- Carries a 24-port shielded patch panel in a 19 inch rack, 1U. 20,000 a year.
- Datum: front face, bottom edge, centre; y runs back, z up (mm).
- Rack: face 482.6 x 43.7, M6 holes on 465.1 x 31.75, 450 between posts.
- Three jack rows, centred at x 0 and ±141.4, each 134 wide, z 14.3 to 29, fronts at y 0.4. Their earth leaves press up on bare metal at y 4.4, z 29.5.
- Front frames: hooks 4 x 1.2 at ±42 from each row's centre, z 8.25 and 35.45; outward barbs of 0.7 catch at y 1.75.
- An earth tray, 433.6 wide, rests at z 1.5 on M3 studs: per row x ±16.8 and ±50.4 at y 22, ±50.4 at y 42.
- Cover: top z 42, front edge y 4, inner sides x ±220; underside slopes 20° to two M3 screws at x ±213, y 70.9, z 30.1.
- Loads: 150 N down near any stud; 50 N forward on a jack.

One sheet can do all this, so I fold it from 1.5 mm DC01 steel, blanked in a die, zinc-plated and powder-coated with the earth contacts masked. The hooks catch at 1.75 mm, 0.25 mm behind the bare sheet. I limit zinc and powder together there to 0.08 mm a face, which leaves them 0.09 mm of play.

Face, floor and top flange form one profile with 1 mm inside radii. The flange runs 10.5 mm back, so the cover's edge tucks 6.5 mm under it. Side walls fold up from the floor at x ±219.5. A slit parts them from the ears in the flat, so each wall has a tab folded in behind the face and spot-welded there; without it the face would hang on the floor's bend alone.

Each jack window is 135.4 mm wide. Its upper edge folds back as a 6 mm lip at z 29.5, where the leaves press. The walls end in sloping tabs for the cover, with collars that give its M3 screws 2.8 mm of thread. Reliefs end the long bends beside the ears.

CAD program (FreeCAD, mm):

```python
"""Chassis."""

import FreeCAD as App
import Part
from FreeCAD import Vector
from math import cos, radians, sin

BANK_PITCH, PORT_PITCH = 141.4, 16.8
BANKS = [-BANK_PITCH, 0, BANK_PITCH]
ROW_W = 8 * PORT_PITCH
BEND_R = 1
M3 = 3
PANEL_W, PANEL_H, PANEL_R, CHASSIS_T = 482.6, 43.7, 2.5, 1.5
MID = PANEL_H / 2
RACK_HOLES, RACK_SLOT = (465.1, 31.75), (11, 7)
FOLD = BEND_R + CHASSIS_T
FLANGE_X, FLANGE_D, FLANGE_R = 214.5, 10.5, 2
RELIEF_W, RELIEF_D = 1.5, 0.5  # bend reliefs beside the ears
FLOOR_D = 62
WALL_X, WALL_D = 219.5, 76.5
WALL_SLIT, WALL_TOP = 4.3, 40.4  # the slit parts wall and ear in the flat
TIE_W, TIE_Z, TIE_Y = 9.5, 26.5, CHASSIS_T + 0.04  # a tab folded in from each wall and spot-welded to the face
WINDOW_W, WINDOW_Z = ROW_W + 1, 13.8
LIP_W, LIP_Z, LIP_D = ROW_W - 2.6, 29.5, 6
TAB_W, TAB_FROM = 10.5, 14
TAB_COLLAR_H = 1.3
COVER_T = 1
COVER_Z = 41.5
COVER_KNEE = 41
COVER_FALL = 20
THUMB_X = 213
THUMB_S = 32
ROOF_DOWN = Vector(0, cos(radians(COVER_FALL)), -sin(radians(COVER_FALL)))
ROOF_UP = Vector(0, sin(radians(COVER_FALL)), cos(radians(COVER_FALL)))


def on_roof(s, n):
    """(y, z) of the point s down the cover's slope and n above its middle."""
    point = Vector(0, COVER_KNEE, COVER_Z) + ROOF_DOWN * s + ROOF_UP * n
    return point.y, point.z


def roof_run(y, n):
    """How far down the slope the level n reaches y."""
    return (y - COVER_KNEE - n * sin(radians(COVER_FALL))) / cos(radians(COVER_FALL))


TAB_N = -COVER_T / 2 - FOLD  # where the screw tab leaves the side wall
TAB_TO = roof_run(WALL_D, TAB_N)
CHASSIS_LINE = [(FLANGE_D, PANEL_H - CHASSIS_T / 2), (CHASSIS_T / 2, PANEL_H - CHASSIS_T / 2),
                (CHASSIS_T / 2, CHASSIS_T / 2), (FLOOR_D, CHASSIS_T / 2)]
WALL = [(WALL_SLIT, FOLD), (WALL_SLIT, WALL_TOP), (14, WALL_TOP), (18, 22.5), (48.5, 22.5),
        on_roof(TAB_FROM, TAB_N), on_roof(TAB_TO, TAB_N), (WALL_D, 7.5), (FLOOR_D, FOLD)]
FRONT_POSTS = [(k * PORT_PITCH, 22) for k in (-3, -1, 1, 3)]  # the four front studs of each jack row, from its centre
POSTS = FRONT_POSTS + [(k * PORT_PITCH, 42) for k in (-3, 3)]
STUDS = [(bank + x, y) for bank in BANKS for x, y in POSTS]
HOOK_X = 42
HOOK_Z = 13.6
HOOK_W = 4
HOOK_T = 1.2
BARB = 0.7
CATCH_SLOT, CATCH_Z = (HOOK_W + 0.6, HOOK_T + BARB + 0.2), HOOK_Z - BARB / 2


def plate(x, z, width, height):
    """Upright block as thick as the face, centred on (x, z)."""
    return Part.makeBox(width, CHASSIS_T, height, Vector(x - width / 2, 0, z - height / 2))


def rack_slot(x, z):
    """Round-ended block as thick as the face, centred on (x, z)."""
    length, width = RACK_SLOT
    r = width / 2
    dx = length / 2 - r
    a, b = Vector(x - dx, 0, z - r), Vector(x + dx, 0, z - r)
    c, d = Vector(x + dx, 0, z + r), Vector(x - dx, 0, z + r)
    outline = Part.Wire([
        Part.LineSegment(a, b).toShape(),
        Part.Arc(b, Vector(x + length / 2, 0, z), c).toShape(),
        Part.LineSegment(c, d).toShape(),
        Part.Arc(d, Vector(x - length / 2, 0, z), a).toShape(),
    ])
    return Part.Face(outline).extrude(Vector(0, CHASSIS_T, 0))


def bent(line, along, thickness, radius):
    """Sheet about its middle line, with one inside radius for its square corners, extruded along a vector."""
    r = radius + thickness / 2
    normal = Vector(along).normalize()
    edges = []
    first = at = None
    # Along one side of the sheet and back along the other
    for path in (line, line[::-1]):
        dirs = [(b - a).normalize() for a, b in zip(path, path[1:])]
        offsets = [normal.cross(d) * (thickness / 2) for d in dirs]
        start, end = path[0] + offsets[0], path[-1] + offsets[-1]
        if first is None:
            first = start
        else:
            edges.append(Part.LineSegment(at, start))
        at = start
        for i, corner in enumerate(path[1:-1]):
            a = corner - dirs[i] * r + offsets[i]
            b = corner + dirs[i + 1] * r + offsets[i + 1]
            centre = corner - dirs[i] * r + dirs[i + 1] * r
            middle = centre + (corner - centre).normalize() * (a - centre).Length
            edges += [Part.LineSegment(at, a), Part.Arc(a, middle, b)]
            at = b
        edges.append(Part.LineSegment(at, end))
        at = end
    edges.append(Part.LineSegment(at, first))
    return Part.Face(Part.Wire([e.toShape() for e in edges])).extrude(along)


half = CHASSIS_T / 2
tab_level = -COVER_T / 2 - half

# Side wall with its tie and its screw tab, and the other one
foot = bent(
    [Vector(x, WALL_SLIT, z) for x, z in
     [(FLANGE_X, half), (WALL_X - half, half), (WALL_X - half, FOLD + 1)]],
    Vector(0, FLOOR_D - WALL_SLIT, 0), CHASSIS_T, BEND_R,
)
outline = Part.makePolygon([Vector(WALL_X, y, z) for y, z in WALL + WALL[:1]])
wall = Part.Face(outline).extrude(Vector(-CHASSIS_T, 0, 0))
tie = bent(
    [Vector(x, y, TIE_Z) for x, y in
     [(WALL_X - half, WALL_SLIT), (WALL_X - half, TIE_Y + half), (WALL_X - TIE_W, TIE_Y + half)]],
    Vector(0, 0, WALL_TOP - TIE_Z), CHASSIS_T, BEND_R,
)
tab = bent(
    [Vector(x, *on_roof(TAB_FROM, n)) for x, n in
     [(WALL_X - half, TAB_N - 1), (WALL_X - half, tab_level), (WALL_X - TAB_W, tab_level)]],
    ROOF_DOWN * (TAB_TO - TAB_FROM), CHASSIS_T, BEND_R,
)
thumb = Vector(THUMB_X, *on_roof(THUMB_S, -COVER_T / 2))
collar = Part.makeCylinder((M3 + CHASSIS_T) / 2, CHASSIS_T + TAB_COLLAR_H, thumb, ROOF_UP * -1)
thread = Part.makeCylinder(M3 / 2, CHASSIS_T + TAB_COLLAR_H, thumb, ROOF_UP * -1)
side = wall.fuse(foot).fuse(tie).fuse(tab).fuse(collar).cut(thread).removeSplitter()
other_side = side.mirror(Vector(0, 0, 0), Vector(1, 0, 0))

# Top flange, face and floor
chassis = bent(
    [Vector(-FLANGE_X, y, z) for y, z in CHASSIS_LINE],
    Vector(2 * FLANGE_X, 0, 0), CHASSIS_T, BEND_R,
)
flange_corners = [e for e in chassis.Edges
                  if abs(e.Length - CHASSIS_T) < 1e-6 and e.CenterOfMass.z > MID]
chassis = chassis.makeFillet(FLANGE_R, flange_corners)
chassis = chassis.fuse(side).fuse(other_side)

# Ears
ears = plate(0, MID, PANEL_W, PANEL_H)
ears = ears.makeFillet(PANEL_R, [e for e in ears.Edges if abs(e.Length - CHASSIS_T) < 1e-6])
for x in (-RACK_HOLES[0] / 2, RACK_HOLES[0] / 2):
    for z in (MID - RACK_HOLES[1] / 2, MID + RACK_HOLES[1] / 2):
        ears = ears.cut(rack_slot(x, z))
for z in (0, PANEL_H):
    ears = ears.cut(plate(0, z, 2 * (FLANGE_X + RELIEF_W), 2 * (FOLD + RELIEF_D)))
chassis = chassis.fuse(ears).removeSplitter()

# Windows, and slots for the frames' hooks
window_top = LIP_Z + FOLD + RELIEF_D
for bank in BANKS:
    chassis = chassis.cut(plate(bank, (WINDOW_Z + window_top) / 2, WINDOW_W, window_top - WINDOW_Z))
    for x in (bank - HOOK_X, bank + HOOK_X):
        for z in (MID - CATCH_Z, MID + CATCH_Z):
            chassis = chassis.cut(plate(x, z, *CATCH_SLOT))

# Lips over the jacks
for bank in BANKS:
    lip = bent(
        [Vector(bank - LIP_W / 2, y, z) for y, z in
         [(half, LIP_Z + FOLD + RELIEF_D), (half, LIP_Z + half), (LIP_D, LIP_Z + half)]],
        Vector(LIP_W, 0, 0), CHASSIS_T, BEND_R,
    )
    chassis = chassis.fuse(lip)

# for the studs
for x, y in STUDS:
    chassis = chassis.cut(Part.makeCylinder(M3 / 2, CHASSIS_T, Vector(x, y, 0)))

result = chassis.removeSplitter()
Part.show(result)
```
